A column is needed to hold a robot's screen and stop button at standing height and to hide their cables. Heights count from its lower end. A foot block fills it up to 110 mm and has an arm 130.4 wide, from 2 to 30 mm, that leaves through the back; its threads are M6 in front at 16 and M5 at 63, both 39 mm either side of the middle, and M6 behind at 48 and 72, 36 mm either side. The head plugs 35 mm into the top, at 783, with M4 in front at 763, 39 mm either side. A camera with an M16 barrel looks forward at 671. People lean on the head with 200 N, 1019 mm up, in any level direction. The column has a space of 152 x 65 mm, with a moving rack close behind it. Make 150 a year.

A constant hollow section over 783 mm, 150 times a year, is 117 m of profile, enough for a die of its own. I extrude it in 6063-T6, 140 x 57 mm with 4 mm walls.

The back is flat, because the rack passes close behind. The front is bowed to a radius of 190, with its corners rounded by 24. Above the foot, leaning brings 200 x 0.909 = 182 N m. Taken as a box only 44 deep, the tube sees 182 000 / 21 800 = 8 MPa. The screw holes are worse off, so the foot is screwed through both front and back, and both walls bear.

After sawing, a notch 132 wide and 33.5 high is milled in the back for the foot's arm. It stops short of the side walls, which stay whole. The front holes point along the bow's radius, so that screw heads and camera sit square. The end edges are ground off.

The part in CadQuery (millimetres):

```python
"""Mast. The origin is on the floor under the robot's middle: the mast's lower end is at z = 220, and the front is -y."""

import cadquery as cq

DECK_LOW = 220
MAST_W, MAST_DEPTH, MAST_BACK, MAST_BOW, MAST_R, MAST_T = 140, 57, -318, 190, 24, 4
MAST_TOP, MAST_CAMERA_Z, MAST_SCREW_X = 1003, 891, 39
MAST_SCREW_Z = (236, 283, 983)
FOOT_ARM_TOP = 250
BACK_SCREW_X = 36
BACK_SCREW_Z = (268, 292)
EDGE_BREAK = 0.3  # on cut edges that a hand meets
CLEAR = {4: 4.5, 5: 5.5, 6: 6.6}
SIDES = (1, -1)


def facing(origin, z):
    """A plane whose normal points that way."""
    return cq.Plane(origin=origin, xDir=(0, 0, 1), normal=z)


def holes(body, places, d, depth):
    """Holes that go down each place's z axis."""
    for place in places:
        body = body.cut(cq.Workplane(place).circle(d / 2).extrude(-depth))
    return body


def mast_body(inset=0):
    """The mast's outline at full height: flat behind, bowed in front. inset draws it in."""
    half, bow, back = MAST_W / 2 - inset, MAST_BOW - inset, MAST_BACK - inset
    nose = MAST_BACK - MAST_DEPTH + inset
    edge = nose + bow - (bow ** 2 - half ** 2) ** 0.5
    return (
        cq.Workplane("XY", origin=(0, 0, DECK_LOW))
        .moveTo(-half, edge)
        .lineTo(-half, back)
        .lineTo(half, back)
        .lineTo(half, edge)
        .threePointArc((0, nose), (-half, edge))
        .close()
        .extrude(MAST_TOP - DECK_LOW)
        .edges("|Z").edges("<Y").fillet(MAST_R - inset)
        .edges("|Z").edges(">Y").fillet(max(6 - inset, 3))
    )


def on_mast(x, z):
    """A place on the mast's bowed front."""
    out = cq.Vector(x, -(MAST_BOW ** 2 - x ** 2) ** 0.5, 0).normalized()
    return facing(cq.Vector(0, MAST_BACK - MAST_DEPTH + MAST_BOW, z) + out * MAST_BOW, out)


def mast_seats(row):
    return [on_mast(s * MAST_SCREW_X, MAST_SCREW_Z[row]) for s in SIDES]


def back_seats():
    return [facing((s * BACK_SCREW_X, MAST_BACK, z), (0, 1, 0)) for z in BACK_SCREW_Z for s in SIDES]


# for the foot's arm
mast_notch = (
    cq.Workplane("XY", origin=(0, MAST_BACK - 2 * MAST_T, DECK_LOW - 10))
    .box(MAST_W - 2 * MAST_T, 2 * MAST_T, FOOT_ARM_TOP + 3.5 - (DECK_LOW - 10), centered=(True, False, False))
    .edges("|Y").edges(">Z").fillet(3.5)
)

mast = mast_body().cut(mast_body(MAST_T)).cut(mast_notch)
mast = holes(mast, mast_seats(0) + back_seats(), CLEAR[6], 2 * MAST_T)
mast = holes(mast, mast_seats(1), CLEAR[5], 2 * MAST_T)
mast = holes(mast, mast_seats(2), CLEAR[4], 2 * MAST_T)
mast = holes(mast, [on_mast(0, MAST_CAMERA_Z)], 16.25, 2 * MAST_T)

result = mast.faces("<Z or >Z").edges().chamfer(EDGE_BREAK)
```
